When a track carriage overruns, the button of its shock absorber, 48 mm across, must meet a fixed stop on the inner wall of the bed's beam. The button travels parallel to that wall, 55 mm from it and 270 mm above the floor; the wall is 10 mm thick, of S355, and flat from 64 to 296 mm above the floor, and a cable tray begins 190 mm from it. The push reaches 51 kN in a rare crash at full speed, and the stop must not need renewing afterwards. We build 400 a year.

The push acts 55 mm off the wall, so the joint sees 51 × 0.055 = 2.8 kN m as well as the shear. That calls for length along the wall more than for thickness.

A piece of S355 flat bar, 80 × 30 mm, is sawn 200 mm long on the wall side and welded with a 7 mm fillet along both long edges. Bending puts 2.8 × 10⁶ / 66,000 = 42 MPa in the throats and shear 26, about 50 MPa together. The bar itself sees 14 MPa at its root.

The struck end is square and reaches 80 mm from the wall, which covers the button's outer edge at 79. The far end is mitred at 45°, from 200 mm at the wall to 120, because the metal there carries little. Two saw cuts make the whole piece.

CAD program (CadQuery, mm):

```python
"""Striker. x runs along the wall from the struck end and y off the wall; z = 0 is the height of the button's axis, 270 above the floor."""

import cadquery as cq

STRIKER_L, STRIKER_W, STRIKER_T = 200, 80, 30
STRIKER = [(0, 0), (STRIKER_L, 0), (STRIKER_L - STRIKER_W, STRIKER_W), (0, STRIKER_W)]

striker = cq.Workplane("XY").polyline(STRIKER).close().extrude(STRIKER_T / 2, both=True)

result = striker
```
